Steel clamps hold a robot's corrugated cable sleeve to its arm. This part goes between clamp and sleeve, so that the sleeve neither slides nor chafes.

The clamp is a hat of 2.66 mm sheet: 56 mm wide and 54 deep inside, 76 long, with its open side on the arm. The sleeve is 46 mm in diameter. It must be held against about 100 N along its length. Each arm has two clamps, and the sleeve runs nearly straight between them. Below the lower one and above the upper one it bends to and fro with every stroke of a joint, for years.

The sleeve is already closed, with plugs on its leads, when clamp and liner are fitted, so nothing can be threaded over its end. Grease and weld spatter reach it, in halls at up to 40 °C. We use 3,000 a year.

Grease rules out natural rubber, so the liner is nitrile, compression-moulded in a split mould round a core.

It is a block that fills the clamp and stands slightly deeper, so the clamp squeezes it. The bore narrows from 44 to 43 mm, which is 2 to 3 mm under the sleeve. That grip holds the sleeve along its length without a tie.

The side toward the arm is open, with a 36 mm mouth. It is narrower than the sleeve: the rubber spreads as the liner is pushed on from outside, then closes behind it. The clamp must go on afterwards. So far the liner is glued into it first, and the two are pushed on together. That order must change before the robot is built: the sleeve and the two 10 mm lips beside the mouth would need 66 mm, and the clamp has 56.

At the lower clamp the sleeve bends below, so the block carries on as a 36 mm collar there. Its bore widens from 44 to 47 mm, and the sleeve flexes against a gradual rubber flare. The collar is also wider than the block, and covers the clamp's lower edge. Above, half a millimetre of lip past the sheet is enough.

At the upper clamp the sleeve bends above, and there that lip would not be enough. So the upper liner is fitted turned over, collar up, with its mouth still toward the arm. The same part serves, as the clamp is alike at both ends. The sleeve's designer is asked to start its loop over the joint at the collar's end, 36.5 mm above the clamp.

The part in CadQuery (millimetres):

```python
"""Sleeve liner, drawn as it sits in the lower clamp, the saddle; in the upper one it is turned over, collar up. A rubber block round the sleeve, along z, squeezed by the saddle; its collar hangs below. It is open toward the arm, at -y, so that it is pushed onto the finished sleeve, and the saddle over it"""

import math
import cadquery as cq

SADDLE_INSIDE, SADDLE_HEIGHT, SADDLE_LENGTH = 56, 54, 76
SLEEVE_D = 46
LINER_COLLAR, LINER_LIP, LINER_MOUTH, LINER_GRIP = 36, 0.5, 36, 2  # under the saddle its bore is 2 to 3 smaller than the sleeve


def liner_bore():
    top = SADDLE_LENGTH + LINER_LIP + 0.5
    return (
        cq.Workplane("XZ")
        .polyline([
            (0, -LINER_COLLAR - 1),
            ((SLEEVE_D + 1) / 2, -LINER_COLLAR - 1),
            ((SLEEVE_D - LINER_GRIP) / 2, 0),
            ((SLEEVE_D - LINER_GRIP - 1) / 2, top),
            (0, top),
        ])
        .close()
        .revolve(360, (0, 0), (0, 1))
    )


def liner_mouth():
    """The opening toward the arm, 2 degrees wider on each side as it goes out."""
    y, depth = -SLEEVE_D / 4, h / 2
    inner = LINER_MOUTH / 2
    outer = inner + depth * math.tan(math.radians(2))
    return (
        cq.Workplane("XY")
        .polyline([(-inner, y), (-outer, y - depth), (outer, y - depth), (inner, y)])
        .close()
        .extrude(2 * SADDLE_LENGTH, both=True)
    )


w, h = SADDLE_INSIDE, SADDLE_HEIGHT

block = (
    cq.Workplane("XY", origin=(0, 0, -LINER_LIP))
    .placeSketch(cq.Sketch().rect(w + 0.6, h + 1.2).vertices().fillet(5.3))
    .extrude(SADDLE_LENGTH + 2 * LINER_LIP, taper=0.5)
)

collar = (
    cq.Workplane(cq.Plane((0, 3.5, -LINER_LIP), (-1, 0, 0), (0, 0, -1)))
    .placeSketch(cq.Sketch().rect(w + 6, h + 7).vertices().fillet(7))
    .extrude(LINER_COLLAR, taper=1)
    .faces("<Z")
    .edges()
    .fillet(4)
)

result = block.union(collar).cut(liner_bore()).cut(liner_mouth())
```
